Design the metal terminal that brings the supply wire into a sealed fuse holder. Measure from its wire end.

- The installer crimps in one 8 to 16 AWG wire, or two of 12 to 16 AWG. Two stranded 12 AWG wires measure 4.65 mm side by side.
- Resin is moulded round it from 23.2 to 27.5 mm; 27.5 is the housing's inner floor.
- A copper pin, 3.45 mm across and 8.7 mm long, enters from the inner end, its head resting at 27.5. It is fitted after moulding and must be gripped without heat.

It carries 30 A, and the wire may pull with 400 N. Water can creep along the wire's strands and must not get past this part. The site is damp, outdoors. Quantity: 200,000 a year.

Copper ETP crimps well and carries the current; tin protects it from damp. At this volume it is cold headed from annealed wire and drilled from both ends.

- **Wire end:** a 4.7 x 15 mm bore in a 5.8 mm barrel. The remaining 9.1 mm² runs at 3.3 A/mm² and sees 44 MPa at 400 N; soft copper breaks above 200 MPa.
- **Pin end:** a 3.5 x 9 mm bore with a 0.3 mm lead-in. The pin's shank reaches 4.4 mm beyond the resin, so the barrel can be crimped on it from outside.
- **Between them:** 1 mm of solid copper separates the drill points, which blocks the water.
- **In the resin:** a 9.4 x 1.2 mm collar bears on 43 mm², so 400 N gives 9 MPa. It stays under twice the barrel's diameter, which suits heading. A 7 mm post rises from it to the floor and carries the pin's head.

The part in CadQuery (millimetres):

```python
"""Line terminal."""

from math import radians, tan
import cadquery as cq

FLOOR = 2.5
LEAD_IN = 0.3
BARREL_D, BARREL_OUT, EDGE = 5.8, 25, 0.2
WIRE_D, WIRE_L = 4.7, 15  # for one 8 to 16 AWG or two 12 to 16 AWG wires, solid or stranded
MOUTH, DRILL_POINT = 0.15, 118
COLLAR_D, COLLAR_T, COLLAR_COVER = 9.4, 1.2, 0.9  # buried in the housing's floor; its rim is knurled, but drawn plain
POST_D = 7  # rises from the collar to the copper pin's head
STUD_D = 5
PIN_BORE, PIN_DEPTH = 3.5, 9  # blind, for the copper pin
FLOOR_Z = BARREL_OUT + FLOOR
COLLAR_TOP = FLOOR_Z - COLLAR_COVER
COLLAR_Z = COLLAR_TOP - COLLAR_T


def rims(part, *levels):
    """The round edges at the given heights."""
    return part.edges("%CIRCLE").filter(lambda e: any(abs(e.Center().z - z) < 0.01 for z in levels))


def terminal_outline(post_z, stud_l=0):
    """Half section of a terminal: barrel, collar, post and, if stud_l is given, a stud; this part has none."""
    stud = [(STUD_D / 2, post_z), (STUD_D / 2, post_z + stud_l)] if stud_l else []
    return [(0, 0), (BARREL_D / 2 - EDGE, 0), (BARREL_D / 2, EDGE), (BARREL_D / 2, COLLAR_Z),
            (COLLAR_D / 2, COLLAR_Z), (COLLAR_D / 2, COLLAR_TOP), (POST_D / 2, COLLAR_TOP), (POST_D / 2, post_z),
            *stud, (0, post_z + stud_l)]


def headed(post_z, stud_l=0):
    """A terminal without its bores."""
    part = (
        cq.Workplane("XZ")
        .polyline(terminal_outline(post_z, stud_l))
        .close()
        .revolve(360, (0, 0, 0), (0, 1, 0))
    )
    return rims(part, COLLAR_Z, COLLAR_TOP).fillet(EDGE)


def blind_bore(d, z, depth, mouth):
    """A drilled hole from height z, up or down, with its chamfered mouth and its point."""
    tip = abs(depth) + d / 2 / tan(radians(DRILL_POINT / 2))
    return (
        cq.Workplane(cq.Plane(origin=(0, 0, z), xDir=(1, 0, 0), normal=(0, -depth, 0)))
        .polyline([(0, 0), (d / 2 + mouth, 0), (d / 2, mouth), (d / 2, abs(depth)), (0, tip)])
        .close()
        .revolve(360, (0, 0, 0), (0, 1, 0))
    )


def terminal(post_z, stud_l=0):
    """A crimp terminal; its wire bore is blind, so that no water follows the strands."""
    return headed(post_z, stud_l).cut(blind_bore(WIRE_D, 0, WIRE_L, MOUTH))


# The barrel's root is crimped on the copper pin; the crimp's four small indents are left out
result = terminal(FLOOR_Z).cut(blind_bore(PIN_BORE, FLOOR_Z, -PIN_DEPTH, LEAD_IN))
```
